Keep spills and 70% ethanol out of a laboratory rocker with a top housing, 1,500 a year. From the rocking centre (x right, y rearward) and the bench, a 232 x 280 x 2 mm steel deck lies flush at 106 mm, squeezing a 5 mm wide foam frame from 1.5 to 1 mm; flanged M4 studs pass down at x 0 and ±100, y ±120, and eight 6 mm sleeves, evenly spaced on a 95 mm radius from 22.5° off the x axis, while the drive, reaching 74 mm out, passes up. The 260 mm wide base, y -229 to 159, meets it at 88 mm, falling to 49.5 between y -148 and -214, with a 2.8 mm high lip, 256.4 mm wide outside and from y -227.7 to 157.7, and 3.5 mm screws at height 86, x ±116, y -132, 5 and 142; a 221 x 63 mm display frame, 5.5 mm deep with 45° sides, lies on a 28° slope centred at y -194, height 84, with its 160 x 50 mm circuit board screwed to it from behind, through the cover.

Two recesses shape this cover, one for the deck and one for the display frame. Injection-moulded ABS, 3 mm thick, gives both along with the screw bosses.

The deck's recess is 2 mm deep with about 0.5 mm of play all round. A groove 1 mm deep sets the foam's squeeze, because the deck comes to rest on the plastic beside it. The groove is 7 mm wide, so the 5 mm foam has room to spread. A 160 mm well clears the drive by 6 mm when the cover is lifted off. The six stud holes widen from 5.5 to 7.5 mm at the top, to clear the flanges.

The display seat has 45° sides. On a 28° slope its upper side still leans 45 - 28 = 17° from the vertical, so the mould opens straight up without a slide. The opening behind it also runs vertically.

A rebate fits over the base's lip with 0.45 mm of play.

CAD program (FreeCAD, mm):

```python
"""Upper shell."""

import FreeCAD as App
import Part
from FreeCAD import Vector
from math import cos, degrees, radians, sin, tan

HALF_W, FRONT, REAR, CORNER_R, WALL = 130.5, -230, 160, 16, 3
SEAM_Z = 49.5
NOSE_Z = 62
SIDE_SEAM_Z = 88
DECK_Z = 106
SEAM_RISE = (-214, -148)
SLOPE, NOSE_SLOPE, CREASE_Y, BEVEL_W, BEVEL_H, BLEND_R = 28, 50, -153, 7, 5, 2.5
CAP_DRAFT = 0.75
LIP_IN, LIP_H, LIP_PLAY = 2.3, 2.8, 0.45
POSTS = [(x, y) for x in (-116, 116) for y in (-132, 5, 142)]
POST_Z = 86
DECK_W, DECK_L, DECK_R, DECK_T, WELL_D = 232, 280, 8, 2, 160
GASKET_IN = 1.5
GASKET_W = 5
GASKET_SEAT = 1
DECK_HOLE = 6.6
RIM_PITCH = (100, 240)
RIM_HOLE, RIM_RELIEF = 5.5, 7.5  # holes for the deck's flanged studs, stepped to clear flange and weld
PANEL_Y = -194
BEZEL_W = 221
BEZEL_H = 63
BEZEL_R = 8
BEZEL_DISH = 3
BEZEL_WALL = 2.5
BEZEL_LAND, BEZEL_BACK = 0.8, BEZEL_DISH + BEZEL_WALL
PANEL_BOARD = (160, 50)
RING_SCREW_R = 95
RING_STUDS = 8
PANEL = App.Placement(Vector(0, PANEL_Y, DECK_Z + (PANEL_Y - CREASE_Y) * tan(radians(SLOPE))),
                      App.Rotation(Vector(1, 0, 0), SLOPE))
STUD_ANGLES = [radians((i + 0.5) * 360 / RING_STUDS) for i in range(RING_STUDS)]
STUD_HOLES = [(RING_SCREW_R * cos(a), RING_SCREW_R * sin(a)) for a in STUD_ANGLES]
RIM_STUDS = [(i * RIM_PITCH[0], j * RIM_PITCH[1] / 2) for i in (-1, 0, 1) for j in (-1, 1)]


def rounded_rectangle(width, length, radius, center):
    """A level rectangular wire with rounded corners."""
    x, y = width / 2 - radius, length / 2 - radius
    corners = [(x, y), (-x, y), (-x, -y), (x, -y)]
    arcs = [Part.makeCircle(radius, center + Vector(cx, cy, 0), Vector(0, 0, 1), 90 * i, 90 * i + 90)
            for i, (cx, cy) in enumerate(corners)]
    edges = []
    for i in range(4):
        edges.append(Part.makeLine(arcs[i - 1].Vertexes[-1].Point, arcs[i].Vertexes[0].Point))
        edges.append(arcs[i])
    return Part.Wire(edges)


def frustum(width, length, radius, top, depth, taper):
    """A rounded block that narrows downwards from its top by the taper angle."""
    inset = depth * tan(radians(taper))
    upper = rounded_rectangle(width, length, radius, top)
    lower = rounded_rectangle(width - 2 * inset, length - 2 * inset, radius - inset, top - Vector(0, 0, depth))
    return Part.makeLoft([upper, lower], True, True)


def plan(z, inset, front=None, radius=CORNER_R):
    """The housing's outline at a height, drawn in by inset."""
    front = FRONT + inset if front is None else front
    return rounded_rectangle(2 * (HALF_W - inset), REAR - inset - front, radius,
                             Vector(0, (front + REAR - inset) / 2, z))


def under_seam(lift=0.0):
    """All that lies below the stepped seam between the shells."""
    points = [(FRONT - 40, -30), (REAR + 40, -30), (REAR + 40, SIDE_SEAM_Z + lift), (SEAM_RISE[1], SIDE_SEAM_Z + lift),
              (SEAM_RISE[0], SEAM_Z + lift), (FRONT - 40, SEAM_Z + lift)]
    side = Part.makePolygon([Vector(-HALF_W - 40, y, z) for y, z in points + points[:1]])
    return Part.Face(side).extrude(Vector(2 * (HALF_W + 40), 0, 0))


def lip_room(play):
    """The room of the lip that locates one shell on the other."""
    room = Part.Face(plan(0, LIP_IN - play, radius=CORNER_R - LIP_IN + play)).extrude(Vector(0, 0, DECK_Z))
    return room.common(under_seam(LIP_H + play))


def middle(edge):
    """The point halfway along an edge."""
    return edge.discretize(3)[1]


def folded(edge, part):
    """Whether two faces meet at an angle along this edge."""
    a, b = (face.normalAt(*face.Surface.parameter(middle(edge))) for face in part.ancestorsOfType(edge, Part.Face))
    return degrees(a.getAngle(b)) > 5


def cap(t):
    """The upper shell's body, t under its skin."""
    bevel_w, bevel_h, nose_z, top = BEVEL_W - 0.7 * t, BEVEL_H - 0.5 * t, NOSE_Z - 0.4 * t, DECK_Z - t
    lean = lambda z: t + (z - SEAM_Z) * tan(radians(CAP_DRAFT))
    nose = lambda z: FRONT + lean(nose_z) + (z - nose_z) / tan(radians(NOSE_SLOPE))
    edge, r = HALF_W - lean(top - bevel_h) - bevel_w, CORNER_R - t
    body = Part.makeLoft([plan(SEAM_Z - 5, lean(SEAM_Z - 5), radius=r), plan(nose_z, lean(nose_z), radius=r),
                          plan(top - bevel_h, lean(top - bevel_h), nose(top - bevel_h), r),
                          plan(top, HALF_W - edge, nose(top), r - bevel_w)], True, True)
    points = [(-edge, 0), (edge, 0), (edge + 2 * bevel_w, -2 * bevel_h), (edge + 2 * bevel_w, 50),
              (-edge - 2 * bevel_w, 50), (-edge - 2 * bevel_w, -2 * bevel_h)]
    section = Part.makePolygon([Vector(x, -80, z - t) for x, z in points + points[:1]])
    above = Part.Face(section).extrude(Vector(0, 160, 0)).transformed(PANEL.toMatrix())
    body = body.cut(above).removeSplitter()
    if not t:
        creases = [e for e in body.Edges if middle(e).z > SEAM_Z and folded(e, body)]
        body = body.makeFillet(BLEND_R, creases)
    return body


def dish(grow, depth):
    """The bezel's back, a 45 degree frustum, set in the panel."""
    back = frustum(BEZEL_W + 2 * grow, BEZEL_H + 2 * grow, BEZEL_R + grow, Vector(0, 0, 1), 1 + depth, 45)
    return back.transformed(PANEL.toMatrix())


def cap_room():
    """The hollow of the upper shell, less the backs of its two recesses."""
    room = cap(WALL)
    room = room.cut(frustum(DECK_W + 9, DECK_L + 9, DECK_R + 4.5, Vector(0, 0, DECK_Z - 1), DECK_T + WALL - 1, 40))
    room = room.cut(dish(1 + BEZEL_LAND + 1.4 * WALL, BEZEL_BACK + WALL))
    return room.removeSplitter()


def gasket_groove(play=0):
    outer, inner = (
        Part.Face(rounded_rectangle(DECK_W - 2 * inset, DECK_L - 2 * inset, DECK_R - inset,
                                    Vector(0, 0, DECK_Z - DECK_T))).extrude(Vector(0, 0, -GASKET_SEAT))
        for inset in (GASKET_IN - play, GASKET_IN + GASKET_W + play))
    return outer.cut(inner)


def make_upper_shell():
    shell = cap(0).cut(cap_room())
    shell = shell.cut(under_seam())
    shell = shell.cut(lip_room(LIP_PLAY)).removeSplitter()
    # screw bosses
    shell = shell.fuse([Part.makeCone(3.5, 3.8, DECK_Z - DECK_T - 0.5 - POST_Z, Vector(x, y, POST_Z)) for x, y in POSTS])
    shell = shell.removeSplitter()
    shell = shell.cut([Part.makeCone(1.45, 1.3, 15.5, Vector(x, y, POST_Z)) for x, y in POSTS])
    # deck recess with the well for the drive and the gasket's groove
    shell = shell.cut(frustum(DECK_W + 1.2, DECK_L + 1.2, DECK_R + 0.6, Vector(0, 0, DECK_Z), DECK_T, 3))
    floor = DECK_Z - DECK_T
    shell = shell.cut(Part.makeCone(WELL_D / 2, WELL_D / 2 + 0.2, WALL, Vector(0, 0, floor - WALL)))
    shell = shell.cut([Part.makeCylinder(DECK_HOLE / 2, WALL, Vector(x, y, floor - WALL)) for x, y in STUD_HOLES])
    shell = shell.cut([Part.makeCylinder(RIM_HOLE / 2, WALL, Vector(x, y, floor - WALL)) for x, y in RIM_STUDS])
    shell = shell.cut([Part.makeCylinder(RIM_RELIEF / 2, WALL / 2, Vector(x, y, floor - WALL / 2)) for x, y in RIM_STUDS])
    shell = shell.cut(gasket_groove(1))
    # bezel seat, and its opening along the mould's pull
    shell = shell.cut(dish(1 + BEZEL_LAND + 0.2, BEZEL_BACK))
    seat = PANEL.multVec(Vector(0, 0, -BEZEL_BACK))
    shell = shell.cut(frustum(PANEL_BOARD[0] + 6, 41, 5, Vector(seat.x, seat.y, DECK_Z - 10), 35, 2))
    return shell.removeSplitter()


result = make_upper_shell()
Part.show(result)
```
